The lower ball bearing of a vacuum pump runs at 60,000 rpm and needs a trace of oil all the time, without a pump. One part has to clamp the bearing's inner ring to the shaft and also feed it. z = 0 is the bearing's lower face, with the shaft pointing down.
- Shaft end: M6 × 1, reaching to z −8.
- Inner ring: 11.5 outside. Balls and cage begin 1.2 inside the bearing.
- Three soft felt tabs, soaked in oil, end on a circle of 8.3 between z −14 and −13 and should be touched lightly.
- A fixed ring of bore 14 surrounds the shaft just below the bearing.
- The housing's cover lies at z −19.
- It is tightened from below to 2.5 N m and comes off at each bearing change.

Spin can do the pumping. On a cone that widens upward, oil is driven toward the larger diameter, so I taper the outside from 8.2 near the tip to 12.8 at the top. At the felt tabs the cone is about 8.6 across and presses them by less than 0.25.

The top doesn't stop at the bearing's face. A lip rises 0.8 round the inner ring and throws the oil straight at the balls, with 0.4 left before the cage. At 12.8 it passes the fixed ring with 0.6 to spare.

The M6 thread is 9 deep for the 8 mm stud. The last 3 mm are milled to a 7 mm hexagon, which fits inside the 8.2 tip, so a plain socket from below tightens it. Its end stays 1 mm off the cover.

It is turned from stainless 303, which machines well and needs no coating.

The model, in FreeCAD:

```python
"""Oil nut. The cone widens all the way to a lip inside the bearing, which throws the oil at the balls."""

from math import cos, pi, radians, sin, tan

import FreeCAD as App
import Part
from FreeCAD import Vector

EDGE = 0.3  # break on turned edges
CORE = {6: 5}  # tap drills
INNER_RING_D = 11.5
OIL_NUT_H, OIL_NUT_D, OIL_NUT_LIP, OIL_NUT_TIP, OIL_NUT_TIP_H, OIL_NUT_HEX, STUD_H = 18, 12.8, 0.8, 8.2, 3, 7, 8


def drilled(d, depth, tap, tap_depth):
    """The room of a blind hole with its drill point, from z = 0 downward."""
    point_h = d / 2 * tan(radians(20))
    point = Part.makeCone(0, d / 2, point_h, Vector(0, 0, -depth - point_h))
    bore = Part.makeCylinder(d / 2, depth, Vector(0, 0, -depth))
    thread = Part.makeCylinder(tap / 2, tap_depth, Vector(0, 0, -tap_depth))
    return point.multiFuse([bore, thread]).removeSplitter()


def tapped(d, depth):
    return drilled(CORE[d], depth + d / 2, d, depth)


# Hexagonal tip, its corners broken by a 45 degree cone
corner_r = OIL_NUT_HEX / 2 / cos(pi / 6)
corners = [Vector(corner_r * cos(i * pi / 3), corner_r * sin(i * pi / 3), -OIL_NUT_H) for i in range(6)]
tip = Part.Face(Part.makePolygon(corners + corners[:1])).extrude(Vector(0, 0, OIL_NUT_TIP_H))
tip_r = OIL_NUT_TIP / 2 - EDGE
tip = tip.common(Part.makeCone(tip_r, tip_r + OIL_NUT_TIP_H, OIL_NUT_TIP_H, Vector(0, 0, -OIL_NUT_H)))

# Cone up to the lip, with the recess for the inner ring
cone_z = OIL_NUT_TIP_H - OIL_NUT_H
cone = Part.makeCone(OIL_NUT_TIP / 2, OIL_NUT_D / 2, OIL_NUT_LIP - cone_z, Vector(0, 0, cone_z))
cone = cone.cut(Part.makeCylinder((INNER_RING_D + 0.2) / 2, OIL_NUT_LIP + 1))

result = cone.fuse(tip).cut(tapped(6, STUD_H + 1)).removeSplitter()
Part.show(result)
```
